On a floor robot's right side this door closes the way to the brush carrier and holds the carrier in against 30 N. With x forward from the robot's middle, y outward to the right and z up from the floor, it fills an opening in the bumper's 3 mm wall from x = 31 to 160, open below at z = 17 and arched up to z = 98; it hinges on an upright 3 mm pin at x = 160.5, y = 234, between the bumper's lugs, ending at z = 27 and starting at z = 46. Just above the opening the wall's inside curves from y = 243 at x = 85 to y = 239 at x = 122. A knob at x = 116, z = 56 has a head 49 mm across and 3 mm thick and a 10 mm stem with an 11 mm O-ring, and turns a tongue 12 mm wide and 49 mm long, 14 to 16 mm behind its face, from upright (locked) to rearward. The carrier's fin ends at y = 248.5 near x = 62, z = 29. Splash and kicks are normal, and 1,500 are made yearly.

The door is a shallow shell that takes kicks, so I mould it in ABS with 2.5 mm walls. Its face stands at y = 252. That puts the inside 1 mm beyond the carrier's fin, which can't wander out.

The knob's head lies flush in a 49.7 mm recess. Behind it a boss gives the stem a 10.4 mm bore, 10.5 mm long. The O-ring is squeezed there, so the knob stays where it is turned. A 20° lead-in, 11.6 mm across, lets the ring enter without being cut.

Locked, the tongue reaches z = 105, 7 mm past the opening's top. Two ribs inside stop it at both ends of its quarter turn. The door's own knuckle, 18.3 mm long with a 3.2 mm bore, turns on the pin between the lugs.

The model, in build123d:

```python
"""Brush door. X is forward and Z up from the floor, but Y points to the robot's left, so the door lies at negative Y."""

import functools
import math
from build123d import *

CUT = Mode.SUBTRACT
WALL, THIN, DRAFT = 3, 2.5, 0.6
BASE_X, BASE_Y, BODY_X, BODY_Y = 85, 82, 81, 84
BASE_R = 165
BUMPER_Z = 17
DECK_Z = 162
HALF_WIDTH = 252
BOSS = [(32, 0), (159, 0), (159, 119, 41), (32, 64, 8)]
KNOB_X = 116
KNOB_Z = 56
KNOB_D = 49
KNOB_BORE = 10.4
KNOB_LEAD_D, KNOB_LEAD_L, KNOB_LEAD_ANGLE = 11.6, 2, 20  # lead-in for the knob's O-ring, ISO 3601-2
BRUSH_HINGE, KNUCKLE_D, KNUCKLES = (160.5, -234), 6.4, ((BUMPER_Z, 27), (46, 56))


def tan(degrees):
    return math.tan(math.radians(degrees))


def level(z):
    """Sketch plane with x and y."""
    return Plane.XY.offset(z)


def flank(y):
    """Sketch plane with x and z; it faces -Y."""
    return Plane((0, y, 0), (1, 0, 0), (0, -1, 0))


def oblong(w, h, r=0, at=(0, 0)):
    return [(at[0] + sx * w / 2, at[1] + sy * h / 2, r) for sx, sy in ((-1, -1), (1, -1), (1, 1), (-1, 1))]


def span(x0, x1, y0, y1, r=0):
    return oblong(abs(x1 - x0), abs(y1 - y0), r, ((x0 + x1) / 2, (y0 + y1) / 2))


def corners(points):
    """Each corner of an outline (x, y, radius), anticlockwise: its point, its radius, the ways in and out."""
    points = [(*p, 0)[:3] for p in points]
    if sum(a[0] * b[1] - b[0] * a[1] for a, b in zip(points, points[1:] + points[:1])) < 0:
        points.reverse()
    spots = [Vector(*p[:2]) for p in points]
    return [(p, points[k][2], (p - spots[k - 1]).normalized(), (spots[(k + 1) % len(spots)] - p).normalized()) for k, p in enumerate(spots)]


def outline(points, plane=Plane.XY):
    """A face of straight lines with rounded corners."""
    turns, edges = [], []
    for p, r, a, b in corners(points):
        half = math.radians(a.get_angle(b)) / 2
        reach = r * math.tan(half)
        turns.append((p - a * reach, p + (b - a).normalized() * (r / math.cos(half) - r) if r else None, p + b * reach))
    for (start, middle, end), following in zip(turns, turns[1:] + turns[:1]):
        if middle is not None:
            edges.append(Edge.make_three_point_arc(start, middle, end))
        if (following[0] - end).length > 1e-6:
            edges.append(Edge.make_line(end, following[0]))
    return plane * Face(Wire(edges))


def inset(points, by):
    """The outline moved inward; outward if negative."""
    moved = []
    for p, r, a, b in corners(points):
        q = p + Vector(-a.Y - b.Y, a.X + b.X) * (by / (1 + a.dot(b)))
        moved.append((q.X, q.Y, max(r - math.copysign(1, a.cross(b).Z) * by, 0.3) if r else 0))
    return moved


def drafted(points, plane, height, draft=DRAFT):
    """The two ends of a prism that narrows away from its plane."""
    return [outline(points, plane), outline(inset(points, abs(height) * tan(draft)), plane.offset(height))]


def rod(d, at, along, length, draft=0):
    """A pin, boss or hole from a point along a direction."""
    plane = Plane(Vector(at), z_dir=Vector(along))
    return Solid.make_cone(d / 2, d / 2 - length * tan(draft), length, plane) if draft else Solid.make_cylinder(d / 2, length, plane)


def pegs(d, spots, z0, z1, draft=0):
    """Upright pins, bosses or holes, d across at z0."""
    return [rod(d, (x, y, z0), (0, 0, z1 - z0), abs(z1 - z0), draft) for x, y in spots]


BASE = ((BASE_X, -BASE_Y), (BASE_X, BASE_Y), (-BASE_X, BASE_Y), (-BASE_X, -BASE_Y))
BODY = ((BODY_X, -BODY_Y), (BODY_X, BODY_Y), (-BODY_X, BODY_Y), (-BODY_X, -BODY_Y))


def ring(profile, centres=BODY):
    """A section (radius, z) carried round the four corners and along the four sides."""
    parts = []
    for k, (p, _, a, b) in enumerate(corners(centres)):
        facing = lambda way: outline(profile, Plane(p, (way.Y, -way.X, 0), -way))
        parts.append(Solid.revolve(facing(a), a.get_angle(b), Axis(p, (0, 0, 1))))
        parts.append(Solid.extrude(facing(b), Vector(*centres[(k + 1) % 4]) - p))
    if heights := [p[1] for p in profile if p[0] == 0]:
        parts.append(Solid.extrude(outline(centres, level(min(heights))), (0, 0, max(heights) - min(heights))))
    return parts[0].fuse(*parts[1:]).clean()


def hull(profile, centres=BODY):
    """The solid inside a side profile (radius, z) that runs from bottom to top."""
    return ring([(0, profile[0][1]), *profile, (0, profile[-1][1])], centres)


def base_r(z):
    return BASE_R - (z - BUMPER_Z) * tan(DRAFT)


@functools.cache
def base_hull(depth=0, z0=0, z1=DECK_Z):
    return hull([(base_r(z) - depth, z) for z in (z0, z1)], BASE)


def boss_outline(z0, by=0, splay=0):
    """The brush door from the side; splay widens its foot, for draft."""
    return [(x + splay * (2 * k - 1), z0, r) if k < 2 else (x, z, r) for k, (x, z, r) in enumerate(inset(BOSS, by))]


def brush_door_body(by):
    with BuildPart() as part:
        loft([outline(boss_outline(0, by), flank(-222)), outline(boss_outline(0, by + 0.5), flank(by - HALF_WIDTH))], ruled=True)
        fillet(part.faces().sort_by(Axis.Y)[0].edges().sort_by(Axis.Z)[1:], 4 - by)
        split(bisect_by=Plane((0, -222, BUMPER_Z), z_dir=(0, tan(DRAFT), 1)))
    return part.part


drilled = True

face, (hx, hy), low, high = -HALF_WIDTH, BRUSH_HINGE, KNUCKLES[0][1] + 0.25, KNUCKLES[1][0] - 0.25
with BuildPart() as part:
    add(brush_door_body(0))
    add(brush_door_body(THIN), mode=CUT)
    add(base_hull(WALL), mode=CUT)
    # seat and bearing of the knob
    add(rod(KNOB_D + 5.5, (KNOB_X, face + 1, KNOB_Z), (0, 1, 0), 4.5, 1))
    add(rod(15.4, (KNOB_X, face + 5.5, KNOB_Z), (0, 1, 0), 8, 1))
    add([rod(KNOB_D + 0.7, (KNOB_X, face, KNOB_Z), (0, 1, 0), 3, 1), rod(9.8, (KNOB_X, face + 13.5, KNOB_Z), (0, -1, 0), 8 - KNOB_LEAD_L, 1)], mode=CUT)
    add(rod(KNOB_LEAD_D, (KNOB_X, face + 3, KNOB_Z), (0, 1, 0), KNOB_LEAD_L, KNOB_LEAD_ANGLE), mode=CUT)
    # ribs that stop the tongue at both ends of its quarter turn
    for w, h, dx, dz in ((12, 2.4, 11.9, 30), (2.4, 12, -30, -11.9)):
        loft(drafted(oblong(w, h, 0, (KNOB_X + dx, KNOB_Z + dz)), flank(face + THIN), -13.5, 0.5), ruled=True)
    # room for the bumper's lugs, and the door's own knuckle between them
    for z0, z1, y in ((0, low, hy - 4.2), (high, KNUCKLES[1][1] + 0.3, hy - 4.2), (0, KNUCKLES[1][1] + 6, hy + 2)):
        loft(drafted(span(hx - 10, hx + 5, z0, z1), flank(y), -16, -DRAFT), ruled=True, mode=CUT)
    add(pegs(KNUCKLE_D, [BRUSH_HINGE], low + 0.1, high - 0.1))
    if drilled:
        add([rod(KNOB_BORE, (KNOB_X, face, KNOB_Z), (0, 1, 0), 20), *pegs(3.2, [BRUSH_HINGE], low - 1, high + 1)], mode=CUT)

result = part.part
```
